This closes the cable-free end of a motor controller's aluminium case and holds that end down on a cart's frame. The case is 91 mm wide over its ribs and stands from 3 to 52 mm above the frame. It takes seven 2.9 mm tapping screws: at mid-width 45.5 mm up, and 39.5 mm to each side at 7.5, 35.5 and 45.5 mm up. A foam gasket, 1 mm thick when pressed, lies between. The controller weighs under 2 kg and is shaken on rough ground in rain. The frame side takes M5 screws. Make 600 a year.

Cover and mounting bracket can be one folded sheet, which saves a separate bracket and its screws. I use 1.5 mm DC01, laser-cut, bent at 1.5 mm inner radius and painted.

The plate is 91 mm wide, like the case, with seven 3.2 mm holes, so it presses the foam all round. At the top a 9 mm lip folds back over the ribs with 0.8 mm to spare and sheds rain past the joint.

At the bottom two feet, each 32 mm wide, fold the other way, away from the case, where a screwdriver can reach them. Their slots are 13 x 5.5 mm and run across the case, so the holes in a home-made frame may be up to 4 mm out that way. Along the case an M5 screw has only 0.25 mm of play each way, so mark the holes through the slots with the closed controller in place. The feet's outer corners are rounded to 4 mm.

The part in build123d (millimetres):

```python
"""Blind cap. Y is up from the frame, x across from mid-width, and z away from the case, from the plate's gasket side."""

import math
from build123d import *

def polar(r, angle, about=(0, 0)):
    return about[0] + r * math.cos(math.radians(angle)), about[1] + r * math.sin(math.radians(angle))


def heading(a, b):
    return math.degrees(math.atan2(b[1] - a[1], b[0] - a[0]))


def rad(r):
    """A corner's third number is a chamfer; rad(r) makes it a radius."""
    return -r


def corners(points, closed=True):
    """Lines (start, end) and arcs (start, middle, end) along points, with their corners broken."""
    ends = []
    for k, p in enumerate(points):
        size, at = p[2] if len(p) > 2 else 0, p[:2]
        if not size:
            ends.append([at])
            continue
        back, on = heading(at, points[k - 1]), heading(at, points[(k + 1) % len(points)])
        opening = (on - back + 180) % 360 - 180
        half = math.radians(abs(opening) / 2)
        leg = size if size > 0 else -size / math.tan(half)
        middle = [polar(size - size / math.sin(half), back + opening / 2, at)] if size < 0 else []
        ends.append([polar(leg, back, at), *middle, polar(leg, on, at)])
    path = []
    for k, end in enumerate(ends):
        path += [tuple(end)] if len(end) > 1 else []
        if (closed or k + 1 < len(ends)) and math.dist(end[-1], ends[(k + 1) % len(ends)][0]) > 1e-6:
            path.append((end[-1], ends[(k + 1) % len(ends)][0]))
    return path


def belt(circles, grow=0):
    """Lines and arcs round circles (centre, radius) that are listed anticlockwise."""
    circles = [(c, r + grow) for c, r in circles]
    pairs = list(zip(circles, circles[1:] + circles[:1]))
    out = [heading(a, b) - math.degrees(math.acos((ra - rb) / math.dist(a, b))) for (a, ra), (b, rb) in pairs]
    path = []
    for k, ((a, ra), (b, rb)) in enumerate(pairs):
        wrap = (out[k] - out[k - 1]) % 360
        path += [(polar(ra, out[k - 1], a), polar(ra, out[k - 1] + wrap / 2, a), polar(ra, out[k], a)), (polar(ra, out[k], a), polar(rb, out[k], b))]
    return path


def thickened(points, t):
    """The closed section of sheet that lies t thick on the right of a line of points."""
    far = []
    for k, p in enumerate(points):
        before = heading(points[k - 1], p) if k else heading(p, points[1])
        turn = (heading(p, points[k + 1]) - before + 180) % 360 - 180 if k + 1 < len(points) else 0
        corner = [p[2] - math.copysign(t, turn)] if len(p) > 2 else []
        far.append((*polar(t / math.cos(math.radians(turn / 2)), before + turn / 2 - 90, p), *corner))
    return [*points, *far[::-1]]


CASE_W = 88
CASE_H = 50
RIB_H = 2
CAP_SHEET, CAP_W, CAP_LIP, TAB, TAB_X, TAB_SLOT = 1.5, 91, 9, (32, 20), 22, (13, 5.5)
PORT_X = CASE_W / 2 - 4.5
PORTS = [(0, CASE_H - 4.5), *[(s * PORT_X, y) for s in (1, -1) for y in (7.5, 35.5, CASE_H - 4.5)]]
WIRE_HOLES = [(20, 28, 20), (-16, 28, 14)]  # for leads, only in the cap at the case's other end: x, y, diameter


def face_of(path, plane=Plane.XY):
    return plane * Face(Wire([Edge.make_line(*s) if len(s) == 2 else Edge.make_three_point_arc(*s) for s in path]))


def outline(points, plane=Plane.XY):
    return face_of(corners(points), plane)


def bosses(points, r, z0, z1, draft=0, mode=Mode.ADD):
    top = r - abs(z1 - z0) * math.tan(math.radians(draft))
    planes = [Plane((*p, z0), z_dir=(0, 0, z1 - z0)) for p in points]
    add([Solid.make_cone(r, top, abs(z1 - z0), p) if draft else Solid.make_cylinder(r, abs(z1 - z0), p) for p in planes], mode=mode)


def holes(points, d, z0, z1, draft=0):
    bosses(points, d / 2, z0, z1, draft, Mode.SUBTRACT)


def slot(length, width):
    return belt([((s * (length - width) / 2, 0), width / 2) for s in (-1, 1)])


CAP_BEND, CAP_TOP = CAP_SHEET, CASE_H + RIB_H + 0.8  # inner radius; the lip's underside
CAP_LOW, TAB_SLOT_Z = CAP_BEND + CAP_SHEET, 13
wires = False

t = CAP_SHEET
with BuildPart() as cap:
    plate = thickened([(CAP_TOP, -CAP_LIP), (CAP_TOP, 0, rad(CAP_BEND)), (CAP_LOW, 0)], t)
    extrude(outline(plate, Plane.YZ), CAP_W / 2, both=True)
    for side in (1, -1):
        foot = thickened([(t, t + TAB[1]), (t, t, rad(CAP_BEND)), (CAP_LOW + 1, t)], t)
        extrude(outline(foot, Plane.YZ.offset(side * TAB_X)), TAB[0] / 2, both=True)
        floor = Plane((side * TAB_X, -1, t + TAB_SLOT_Z), x_dir=(1, 0, 0), z_dir=(0, 1, 0))
        extrude(face_of(slot(*TAB_SLOT), floor), t + 2, dir=(0, 1, 0), mode=Mode.SUBTRACT)
    fillet(cap.edges().filter_by(Axis.Y).group_by(Axis.Z)[-1], 4)
    holes(PORTS, 3.2, 0, t)
    for x, y, d in WIRE_HOLES if wires else []:
        holes([(x, y)], d, 0, t)

result = cap.part
```
